- The operator's thumb presses this part, at the end of a lift handle, to push a lock pin back. Distances are from the grip's end face, outward positive.
- Grip: its end has an egg-shaped recess, 20 mm deep. At the mouth it has a 12.1 mm radius below and a 3.6 mm radius on top, with centres 10 mm apart. It narrows inward by 0.5° a side.
- Lock pin: 5 mm in diameter, with a diamond knurl where the button grips it, on the centre of the larger radius, ending at +5. The button must stay fixed on it.
- Spring: 9.4 mm outside, 7.4 mm inside, round the pin. It stands on the recess's floor and needs a seat at −5, pushing outward with 17 N at rest and 27 N when pressed.
- Travel: 4 mm, ended by the button itself. It must still stand out when pressed.
- Touched with gloves wet with solvent.
- 2,000 per year.

Thumb, spring and pin all meet in this piece, which slides in a plastic recess thousands of times. Acetal slides well there, is springy enough for a press fit, and withstands ethanol and acetone.

The button is a cap 23 mm deep. At rest it stands out 7 mm, and 3 mm remain when it is pressed. Its rim then meets the recess's floor and ends the 4 mm travel, so the spring is never squeezed solid.

The outside follows the egg shape with a gap of about 0.3 mm at the rim and 0.5 mm at the mouth. Because the section is not round, the button cannot turn. The side walls are 1.8 mm and the face 2 mm, with 0.5° of draft.

Inside, an 11 mm boss reaches back to −5. Its end is the spring's seat. Its bore is 4.91 mm, so the 5 mm pin presses in, and a tapered mouth starting at 5.8 mm guides the pin. The outer edge is rounded to 1.5 mm for the thumb.

CAD program (CadQuery, mm):

```python
"""Button. z runs outward from the handle's mounting face; the grip's end face is at z = HANDLE_L."""

from math import asin, cos, degrees, radians, sin, tan
import cadquery as cq

HANDLE_L = 132
HANDLE_D = 31
BUTTON_OUT, BUTTON_TRAVEL, SEAT = 7, 4, 112  # SEAT: the wall in the handle that the spring stands on
PIN_TIP = 5


def on_ball(r, z, angle):
    """A point of a ball about (0, z), so many degrees above its equator."""
    return (r * cos(radians(angle)), z + r * sin(radians(angle)))


def rounds(d, z0, z1, draft=0):
    """A boss or hole from z0 to z1, d across at z0."""
    end = d / 2 - abs(z1 - z0) * tan(radians(draft))
    return (
        cq.Workplane("XZ")
        .polyline([(0, z0), (d / 2, z0), (end, z1), (0, z1)])
        .close()
        .revolve(360, (0, 0, 0), (0, 1, 0))
    )


def egg(inset, z):
    """The grip's section, inset all round: round below, with a ridge on top."""
    r = HANDLE_D / 2 - inset
    top = 7 - inset
    lean = degrees(asin((r - top) / 10))
    a, b = on_ball(r, 0, lean), on_ball(top, 10, lean)
    return (
        cq.Workplane("XY", origin=(0, 0, z))
        .moveTo(*a)
        .lineTo(*b)
        .threePointArc((0, 10 + top), (-b[0], b[1]))
        .lineTo(-a[0], a[1])
        .threePointArc((0, -r), a)
        .close()
    )


GRIP_DRAFT = 0.7
GRIP_LOSS = HANDLE_L * tan(radians(GRIP_DRAFT))
BUTTON_TOP = HANDLE_L + BUTTON_OUT
BUTTON_BOSS, BUTTON_INSET = BUTTON_TOP - 12, GRIP_LOSS + 2.2
BUTTON_FOOT = SEAT + BUTTON_TRAVEL

button = (
    egg(BUTTON_INSET, BUTTON_FOOT)
    .extrude(BUTTON_TOP - BUTTON_FOOT, taper=0.5)
    .faces(">Z")
    .edges()
    .fillet(1.5)
)
button = (
    button.cut(egg(BUTTON_INSET + 1.8, BUTTON_FOOT).extrude(BUTTON_TOP - 2 - BUTTON_FOOT, taper=0.5))
    .union(rounds(11, BUTTON_TOP - 2, BUTTON_BOSS, 0.5))
    .cut(rounds(PIN_TIP + 0.8, BUTTON_BOSS, BUTTON_BOSS + 2.6, 10))
    .cut(rounds(PIN_TIP - 0.09, BUTTON_BOSS, BUTTON_TOP - 2))  # the pin's diamond knurl bites in here
)

result = button
```
